A turning axis without an encoder must find its zero after power-up. It turns half a turn either way, at up to 600 degrees/s, and must never search in the wrong direction. One fixed slotted light sensor is all it has. Your part turns with the axis and works that sensor. It also keeps a spline nut from sliding out of its sleeve.

Datum: the axis and the sleeve's upper end. The sleeve is 38 mm across, with three M3 threads on a 15.2 mm radius at 60, 180 and 300 degrees. The nut, 23 mm across, ends flush with it. A 14.5 mm shaft slides through the nut.

The sensor stands at 90 degrees. Its slot is 6 mm wide, centred on a 27 mm radius, and runs from 1 to 7.5 mm below the datum. There is 20 mm free above. Yearly need: 400.

A narrow flag would mark zero but leave the controller guessing which way to turn. So the part has a skirt that goes half way round, from -90 to +90 degrees. The sensor at 90 degrees is dark for every positive angle short of 180 and light for every negative one short of -180. One reading gives the direction, and the skirt's edge gives zero.

At the very ends the flag can't do this alone. +180 and -180 degrees are one position, with the skirt's other edge in the beam, so after a power cut there the axis could turn the wrong way and stop a full turn from its true zero. With one sensor no flag can cure that, and limits of 175 degrees would give up 5 degrees at each end of the half turn asked for. So the controller's designer is asked to store the side, plus or minus, when the axis passes 90 degrees outward, and to clear it on the way back. That takes a memory that keeps without power and bears writing at every soldered joint, such as FRAM. At power-up a stored side first sends the axis 60 degrees back toward zero, and only then is the sensor read. From 90 to 180 degrees that leads to 30 to 120, well clear of both edges, so the whole half turn stays. Until the controller does this, its limits must be set to 175 degrees either way, which keeps the edge 2.4 mm from the middle of the beam. An axis that coasts or is turned by hand more than 60 degrees without power can still mislead the controller.

The skirt is 1.5 mm thick on the 27 mm radius, with 2.25 mm of air on each side in the slot. It hangs 6 mm below the disc: 5 mm into the slot, and 1.5 mm clear of its bottom.

The disc is 2 mm thick and lies on the sleeve's end. Its 17 mm hole passes the shaft with 1.25 mm all round and overlaps the nut by 3 mm, which holds the nut in. Three M3 screws fix it.

It is milled from 6061-T6 plate. Pressing such a half skirt would take a drawing tool that 400 pieces a year don't repay.

CAD program (build123d, mm):

```python
"""R flag. Keeps the spline nut in. Its skirt goes half way round and darkens the R sensor for every positive angle short of 180 degrees, so the sensor tells which way home lies.
At 180 degrees itself only a side stored by the controller can tell it.
The sleeve's upper end lies at z = 55, and the axis is z."""

import math
from collections import namedtuple
from build123d import *

UP = (0, 0, 1)
CUT = Mode.SUBTRACT
PITCH = {3: 0.5, 4: 0.7, 5: 0.8, 6: 1, 8: 1.25}
TAP_DRILL = {3: 2.5, 4: 3.3, 5: 4.2, 6: 5, 8: 6.8}
CLEARANCE = {2.9: 3.4, 3: 3.4, 4: 4.5, 4.2: 4.6, 5: 5.5, 6: 6.6, 8: 9}
SINK = 2.24  # a countersink over its thread, ISO 10642
POINT = 0.3  # a 118 degree drill's point over its diameter
LEAD_IN = 0.5  # chamfer at the mouth of a bearing seat
Bore = namedtuple("Bore", "kind seats d depth")  # through, blind, flat, sunk, reamed, blind reamed, seat, tap or blind tap
Window = namedtuple("Window", "plane sketch depth")


def facing(point, way):
    return Location(Plane(point, z_dir=way))


class Screws(namedtuple("Screws", "kind d length seats")):
    """Like screws of one joint. A seat's z axis points out of the head."""

    def at(self, *places):
        return self._replace(seats=[place * seat for place in places for seat in self.seats])


def screws(kind, d, length, way, points):
    return Screws(kind, d, length, [facing(point, way) for point in points])


def holes(d, depth, way, points, kind="through"):
    return Bore(kind, [facing(point, way) for point in points], d, depth)


def clearance(joint, depth=None):
    return Bore("sunk" if joint.kind == "sunk" else "through", joint.seats, CLEARANCE[joint.d], depth or joint.length)


def about(middle, half):
    return middle - half, middle + half


def polar(r, degrees):
    return r * math.cos(math.radians(degrees)), r * math.sin(math.radians(degrees))


SLEEVE_Z = (7, 55)
SLEEVE_BORE = 17
R_FLAG_R, R_FLAG_WALL, R_FLAG_T, R_FLAG_DROP = 27, 1.5, 2, 6
R_FLAG_SCREWS = screws("button", 3, 8, UP, [(*polar(15.2, 60 + 120 * k), SLEEVE_Z[1] + R_FLAG_T) for k in range(3)])


def at_z(z):
    return Plane.XY.offset(z)


def outline(*corners, r=0):
    """A face through corners (x, y) or (x, y, radius); r rounds those that give no radius."""
    points = [Vector(c[0], c[1]) for c in corners]
    ends, edges = [], []
    for k, (corner, here) in enumerate(zip(corners, points)):
        radius = corner[2] if len(corner) > 2 else r
        back, on = (points[k - 1] - here).normalized(), (points[(k + 1) % len(points)] - here).normalized()
        half = math.radians(back.get_angle(on)) / 2
        reach = radius / math.tan(half)
        crown = here + (back + on).normalized() * (radius / math.sin(half) - radius) if radius else None
        ends.append((here + back * reach, crown, here + on * reach))
    for (_, _, start), (first, crown, last) in zip([ends[-1], *ends], ends):
        if (first - start).length > 1e-6:
            edges.append(Edge.make_line(start, first))
        if crown is not None:
            edges.append(Edge.make_three_point_arc(first, crown, last))
    face = Face(Wire(edges))
    return face if face.normal_at().Z > 0 else -face


def oblong(xs, ys, r=0):
    return outline((xs[0], ys[0]), (xs[1], ys[0]), (xs[1], ys[1]), (xs[0], ys[1]), r=r)


def pad(plane, face, amount, mode=Mode.ADD):
    """Extrudes a sketch from a plane into the piece under way."""
    extrude(plane * face, amount, plane.z_dir, mode=mode)


def block(xs, ys, zs, mode=Mode.ADD, r=0):
    pad(at_z(zs[0]), oblong(xs, ys, r), zs[1] - zs[0], mode)


def turned(*profile, mode=Mode.ADD):
    """Revolves (radius, z) corners about z."""
    revolve(Plane.XZ * outline(*profile), Axis.Z, mode=mode)


def bore_section(bore):
    """Half of a hole's section, from its mouth down."""
    r, depth = bore.d / 2, bore.depth
    if bore.kind == "sunk":
        mouth = SINK * next(d for d in PITCH if CLEARANCE[d] == bore.d) / 2
        wall = [(mouth, 0), (r, r - mouth), (r, -depth), (0, -depth)]
    elif bore.kind == "seat":
        wall = [(r + LEAD_IN, 0), (r, -LEAD_IN), (r, -depth), (0, -depth)]
    elif bore.kind in ("blind", "blind reamed"):
        wall = [(r, 0), (r, -depth), (0, -depth - POINT * bore.d)]
    elif bore.kind == "blind tap":
        core, end = TAP_DRILL[bore.d], depth + 2 * PITCH[bore.d]
        wall = [(r, 0), (r, -depth), (core / 2, -depth), (core / 2, -end), (0, -end - POINT * core)]
    else:
        wall = [(r, 0), (r, -depth), (0, -depth)]
    return Plane.XZ * outline((0, 0), *wall)


def machined(part, *features):
    """Cuts holes and windows in the piece under way, and keeps them and the blank with it for its programs."""
    blank = part.part
    for feature in features:
        if isinstance(feature, Window):
            pad(feature.plane.offset(-feature.depth), feature.sketch, feature.depth, CUT)
        else:
            with Locations(*feature.seats):
                add(Solid.revolve(bore_section(feature), 360, Axis.Z), mode=CUT)
    part.part.blank, part.part.features = blank, features


low, (inner, outer) = SLEEVE_Z[1], about(R_FLAG_R, R_FLAG_WALL / 2)
with BuildPart() as part:
    turned((0, low), (inner, low), (inner, low - R_FLAG_DROP), (outer, low - R_FLAG_DROP), (outer, low + R_FLAG_T), (0, low + R_FLAG_T))
    block((-2 * outer, 0), about(0, 2 * outer), (low - R_FLAG_DROP, low), CUT)
    machined(part, clearance(R_FLAG_SCREWS), holes(SLEEVE_BORE, R_FLAG_T, UP, [(0, 0, low + R_FLAG_T)]))

result = part.part
```
